- Job: with a second one 46 mm away, holds an upright dispensing barrel on a robot's head. The user sets the barrel's height and swaps it by hand, without tools.
- Barrel: plastic, 25.4 mm outside. Its axis must return to the same place.
- Mounting face: 31 mm behind the barrel's axis, with M3 screws coming through it 5 mm to each side of the axis.
- Clamping: a bought M4 thumb screw, 12 mm long with a nylon tip, reached from the left.
- Room: a sensor stands 22 mm in front of the axis.
- Load: filled barrel and air cap, about 0.3 kg, so 3 N between the two, plus light knocks on the needle.
- 300 a year, indoors, wiped clean of adhesive.

A plain round bore would let the barrel settle anywhere in its clearance. This bore is 26.4 mm, 1 mm over the barrel, but has two flats at 50° to either side of the screw's line, each 12.7 mm from the centre. The thumb screw pushes the barrel into them, and its axis comes back to the same point.

The ring is 6 mm thick with a 2.5 mm wall, so it reaches 15.7 mm forward and clears the sensor by 6 mm. On the left a boss, 9 mm wide and 8 mm high, gives the M4 screw nearly 8 mm of thread.

A 17 mm wide foot runs back to the mounting face and takes two M3 threads, 7 mm deep.

Ring, boss and foot are milled from one block of 6061, which wipes clean.

The part in build123d (millimetres):

```python
"""Syringe guide. A thumb screw presses the barrel against two flats in the bore, at the height that needle and work ask for.
Plugs stand out from the robot's head above the barrel: once the robot has lowered the guides by 50 mm, the barrel lifts out beneath them."""

from build123d import *

LEFT = (-1, 0, 0)
RIGHT = (1, 0, 0)
FRONT = (0, -1, 0)
BACK = (0, 1, 0)
UP = (0, 0, 1)


def both(v):
    return (-v, v)


def grid(xs, ys, zs):
    """Every point that these coordinates make."""
    xs, ys, zs = ([v] if isinstance(v, (int, float)) else v for v in (xs, ys, zs))
    return [(x, y, z) for x in xs for y in ys for z in zs]


PITCH = {3: 0.5, 4: 0.7, 5: 0.8, 6: 1, 8: 1.25, 10: 1.5}
SYRINGE_AT = (-21, -31, 120)
BARREL_D = 25.4
GUIDE_T = 6
GUIDE_SCREW_X = both(5)
GUIDE_BOSS = (21, 9, 8)
GUIDE_VEE = 50
THUMB_AT = (-BARREL_D / 2, 0, (GUIDE_BOSS[2] - GUIDE_T) / 2)


def facing(point, way, across=None):
    """The plane at a point whose normal is way."""
    return Plane(tuple(point), across or (BACK if abs(tuple(way)[0]) > 0.9 else RIGHT), tuple(way))


def block(xs, ys, zs, r=0, axis=2, mode=Mode.ADD):
    """A rectangle extruded between limits; its corners about the axis (0, 1, 2) have the radius r."""
    spans = [sorted(s) for s in (xs, ys, zs)]
    start = [s[0] if k == axis else sum(s) / 2 for k, s in enumerate(spans)]
    length, wide, high = (spans[(axis + k) % 3][1] - spans[(axis + k) % 3][0] for k in range(3))
    ways = (RIGHT, BACK, UP)
    with BuildSketch(facing(start, ways[axis], ways[(axis + 1) % 3])) as outline:
        RectangleRounded(wide, high, r) if r else Rectangle(wide, high)
    extrude(outline.sketch, length, mode=mode)


def rods(points, way, d, length, mode=Mode.ADD):
    with Locations(*[facing(p, way) for p in points]):
        Cylinder(d / 2, length, align=(Align.CENTER, Align.CENTER, Align.MIN), mode=mode)


def holes(points, way, d, depth):
    rods(points, way, d, depth, Mode.SUBTRACT)


def tapped(points, way, m, depth):
    """Blind threads, drilled three pitches deeper."""
    holes(points, way, m, depth)
    holes(points, way, round(m - PITCH[m], 1), depth + 3 * PITCH[m])


back, bore, (reach, wide, high) = -SYRINGE_AT[1], BARREL_D + 1, GUIDE_BOSS
with BuildPart() as guide:
    with BuildSketch(Plane.XY.offset(-GUIDE_T / 2)) as outline:
        Circle(bore / 2 + 2.5)
        Rectangle(17, back, align=(Align.CENTER, Align.MIN))
        Rectangle(reach, wide, align=(Align.MAX, Align.CENTER))
        fillet([v for v in outline.vertices() if v.X > 1 - reach and v.Y < back - 1 and abs(v.Y) > 1], 6)
    extrude(amount=GUIDE_T)
    block((-reach, -bore / 2), both(wide / 2), (0, high - GUIDE_T / 2))
    with BuildSketch() as vee:
        Circle(bore / 2)
        with PolarLocations(BARREL_D / 2, 2, -GUIDE_VEE, 2 * GUIDE_VEE, endpoint=True):
            Rectangle(2, bore, align=(Align.MIN, Align.CENTER), mode=Mode.SUBTRACT)
        fillet([v for edge in vee.edges().filter_by(GeomType.LINE) for v in edge.vertices()], 6)
    extrude(amount=high, both=True, mode=Mode.SUBTRACT)
    holes([THUMB_AT], LEFT, 4, reach)
    tapped(grid(GUIDE_SCREW_X, back, 0), FRONT, 3, 7)

result = guide.part
```
